An exoskeleton's thigh link runs down the outside of the patient's leg. Two of these parts per leg carry a plastic shell behind the thigh. Distances are from the link's middle line, rearward, and from its inner face, inward.

- Link: flat inner face with a row of M5 threads at -18, -6, 6 and 18 mm. The shell must be adjustable fore and aft.
- Shell: 3 mm thick. Its outside leaves the link's direction at 70 mm, curves inward at a radius of 68 mm, and crosses behind the thigh at 145 mm.
- The leg's inner side stays open, so that the patient can get in.
- Load: if the leg resists the drive, 335 N rearward on each part, 80 mm inward.
- The patient's clothing touches it.
- Four per machine, 800 a year.

The inner side stays open, so this is a hook held at one end. The load bends it with 335 N x 80 mm = 26.8 N m. A strip 16 x 7.94 mm has 168 mm³, which gives 160 MPa. That is close to the yield of soft sheet alloys, but a third of what 7075-T6 takes. At this thickness the alloy can still be rolled to a 68 mm inside radius, so the strip is laser-cut flat, rolled and then drilled.

It bends 60°, runs 14 mm straight, then bends the last 30° to cross behind the thigh. The two short flats each have a 4.2 mm rivet hole, so the shell is fixed where it lies flat.

At the link the strip widens to 24 mm, to make up for the screw holes. There are three, 24 mm apart. Two are used at a time, and against the link's 12 mm pitch they move the shell in steps of 12 mm. Tumbling rounds the edges for clothing.

The part in build123d (millimetres):

```python
"""Cuff band. X runs to the rear from its front end, which is 16 mm ahead of the link's middle line in the rearmost setting; Z runs inward from the link's inner face."""

import math
from functools import cache
from build123d import *

BAND_W = 16
BAND_T = 7.94
BAND_BEND = 68
BAND_REACH = 70
BAND_SIDE = 14
BAND_BACK = 20
BAND_ROOT_W = 24
BAND_HOLES = (-6, 18, 42)
RIVET_HOLE = 4.2
PITCH = {3: 0.5, 4: 0.7, 5: 0.8, 6: 1, 8: 1.25, 10: 1.5, 12: 1.75}
CLEAR = {3: 3.4, 4: 4.5, 5: 5.5, 6: 6.6, 8: 9, 10: 11}
RIGHT = (0, 1, 0)
CUT = Mode.SUBTRACT


def sin(a):
    return math.sin(math.radians(a))


def tan(a):
    return math.tan(math.radians(a))


def outline(corners):
    """A sketch from corners (u, v), or (u, v, radius) where the corner is rounded."""
    points, ends, edges = [Vector(*c[:2]) for c in corners], [], []
    for k, (corner, p) in enumerate(zip(corners, points)):
        a, b = (points[k - 1] - p).normalized(), (points[(k + 1) % len(points)] - p).normalized()
        r, half = corner[2] if len(corner) > 2 else 0, a.get_angle(b) / 2
        ends.append((p + a * (r / tan(half)), p + (a + b).normalized() * (r / sin(half) - r), p + b * (r / tan(half))) if r else (p, None, p))
    for (first, middle, last), following in zip(ends, ends[1:] + ends[:1]):
        if middle is not None:
            edges.append(Edge.make_three_point_arc(first, middle, last))
        if (following[0] - last).length > 1e-6:
            edges.append(Edge.make_line(last, following[0]))
    return Face(Wire(edges))


def rectangle(u0, u1, v0, v1, r=0):
    return outline([(u0, v0, r), (u1, v0, r), (u1, v1, r), (u0, v1, r)])


def disc(d, u=0, v=0):
    return Face(Wire.make_circle(d / 2, Plane((u, v, 0))))


def pad(sketch, start, end, plane=Plane.XY, mode=Mode.ADD):
    """Extrudes a sketch between two heights above a plane."""
    extrude(plane.offset(start) * sketch, amount=end - start, dir=plane.z_dir, mode=mode)


def holes(points, along, d, depth, counterbore=None, countersink=None, blind_thread=False):
    """Holes that start at points. A thread is drawn at its major diameter; a blind one ends in the tap drill's hole."""
    steps = [(d / 2, 0), (d / 2, depth), (0, depth)]
    if blind_thread:
        core, end = (d - PITCH[d]) / 2, depth + 2 * PITCH[d]
        steps = [*steps[:2], (core, depth), (core, end), (0, end + core / tan(59))]
    if counterbore:
        steps = [(counterbore[0] / 2, 0), (counterbore[0] / 2, counterbore[1]), (d / 2, counterbore[1]), *steps[1:]]
    if countersink:
        steps = [(countersink / 2, 0), (d / 2, (countersink - d) / 2), *steps[1:]]
    tool = Solid.revolve(Plane.XZ * outline([(0, 0), *steps]), 360, Axis.Z)
    add([tool.moved(Plane(p, z_dir=along).location) for p in points], mode=CUT)


def flats(runs, t):
    """A strip starts along X on z = 0; runs are lengths and bends (angle, inner radius) in turn. The plane of each flat's underside, at its start."""
    plane, found = Plane.XY, []
    for run in runs:
        if isinstance(run, tuple):
            angle, r = run
            pivot = plane.origin + plane.z_dir * (r + t if angle > 0 else -r)
            spin = lambda v: v.rotate(Axis.Y, -angle)
            plane = Plane(pivot + spin(plane.origin - pivot), spin(plane.x_dir), spin(plane.z_dir))
        else:
            found.append(plane)
            plane = Plane(plane.origin + plane.x_dir * run, plane.x_dir, plane.z_dir)
    return found


def strip(runs, t, y0, y1, corners=(0, 0)):
    """The bent strip between y0 and y1; corners: the radii of its outline at the first and the last end."""
    planes, lengths, edges = flats(runs, t), runs[::2], []
    for z in (0, t):
        for k, (plane, length) in enumerate(zip(planes, lengths)):
            end = plane.from_local_coords((length, y0, z))
            edges.append(Edge.make_line(plane.from_local_coords((0, y0, z)), end))
            if k + 1 < len(planes):
                edges.append(Edge.make_tangent_arc(end, plane.x_dir, planes[k + 1].from_local_coords((0, y0, z))))
    edges += [Edge.make_line(plane.from_local_coords((u, y0, 0)), plane.from_local_coords((u, y0, t))) for plane, u in ((planes[0], 0), (planes[-1], lengths[-1]))]
    extrude(Face(Wire(edges)), amount=y1 - y0, dir=RIGHT)
    for plane, u, way, r in ((planes[0], 0, 1, corners[0]), (planes[-1], lengths[-1], -1, corners[1])):
        for y, side in ((y0, 1), (y1, -1)) if r else ():
            ear = rectangle(u - way, u + way * r, y - side, y + side * r) - disc(2 * r, u + way * r, y + side * r)
            pad(ear, -0.5, t + 0.5, plane, CUT)


def pierce(plane, points, d, t):
    """Holes through one flat of a strip."""
    holes([plane.from_local_coords((u, v, t)) for u, v in points], -plane.z_dir, d, t)


BAND_START = BAND_HOLES[0] - 10
BAND_RUNS = [BAND_REACH - BAND_START, (60, BAND_BEND), BAND_SIDE, (30, BAND_BEND), BAND_BACK]
BAND_RIVETS = [(1, BAND_SIDE / 2), (2, BAND_BACK / 2)]  # which flat, and how far along it


@cache
def make_cuff_band():
    root, w = BAND_HOLES[-1] + 8 - BAND_START, BAND_ROOT_W / 2
    with BuildPart() as band:
        planes = flats(BAND_RUNS, BAND_T)
        strip(BAND_RUNS, BAND_T, -BAND_W / 2, BAND_W / 2, (0, 3))
        pad(outline([(0, -w, 4), (root, -w, 8), (root + 14, -BAND_W / 2), (root + 14, BAND_W / 2), (root, w, 8), (0, w, 4)]), 0, BAND_T)
        pierce(planes[0], [(y - BAND_START, 0) for y in BAND_HOLES], CLEAR[5], BAND_T)
        for k, u in BAND_RIVETS:
            pierce(planes[k], [(u, 0)], RIVET_HOLE, BAND_T)
    return band.part


result = make_cuff_band()
```
